Two upright posts at one end of a seabed machine are 90 mm square steel tube, open at the top, so they flood and must drain when the machine comes up. This part goes across the bottom of each. Under one of them hangs a 6 kg sonar with a flat round foot 190 mm across, held by two M10 threads 72 mm to either side of the post's axis and 20 mm deep; the screws go in from above. Launch doubles the sonar's weight. Two a year, for use in the sea.

The sonar's foot is wider than the post, so the part is a disc of the same 190 mm diameter, which backs the whole foot. The load is only about 120 N, and 12 mm S355 plate carries it easily while taking the weld to the post without much warping. An M10 × 25 screw then reaches 13 mm into the sonar's 20 mm threads.

The two holes are 12 mm, and the 2 mm of play lets the sonar be turned by about 0.8° either way, if the disc is welded on slightly turned. It can't correct a post that leans. They lie 27 mm outside the post's flat sides, enough for a spanner on the heads.

A 30 mm hole in the centre lets the other post drain. Under the sonar its flat foot covers the hole, and with the hole alone that post could only seep out between two faces that the screws draw together, which is no drain. So a slot 10 mm wide is cut right through from the centre hole to the rim, square to the line of the screw holes. The water runs out along it over the sonar's foot, through an opening 10 mm wide and 12 mm high under the post's wall. The post's weld must stop on each side of the slot and leave it open. Everything is cut by laser in one go. The second post gets the same disc, with its screw holes unused, as that is easier than keeping two drawings.

CAD program (FreeCAD, mm):

```python
"""Post foot."""

import FreeCAD as App
import Part
from FreeCAD import Vector

THIN_T = 12
DRAIN_D = 30
POST_FOOT_D = 190
SONAR_BOLT_Y = 72
DRAIN_SLOT_W = 10  # the way out where the sonar's foot covers the centre hole; the post's weld leaves it open


def holes(spots, d):
    return [Part.makeCylinder(d / 2, t, Vector(x, -t / 2, z), Vector(0, 1, 0)) for x, z in spots]


d = POST_FOOT_D
t = THIN_T
bore = DRAIN_D
spots = [(0, s * SONAR_BOLT_Y) for s in (1, -1)]
hole = 12

foot = Part.makeCylinder(d / 2, t, Vector(0, -t / 2, 0), Vector(0, 1, 0))
slot = Part.makeBox(d, t, DRAIN_SLOT_W, Vector(0, -t / 2, -DRAIN_SLOT_W / 2))  # from the centre hole out past the rim

result = foot.cut(holes([(0, 0)], bore) + holes(spots, hole) + [slot]).removeSplitter()
Part.show(result)
```
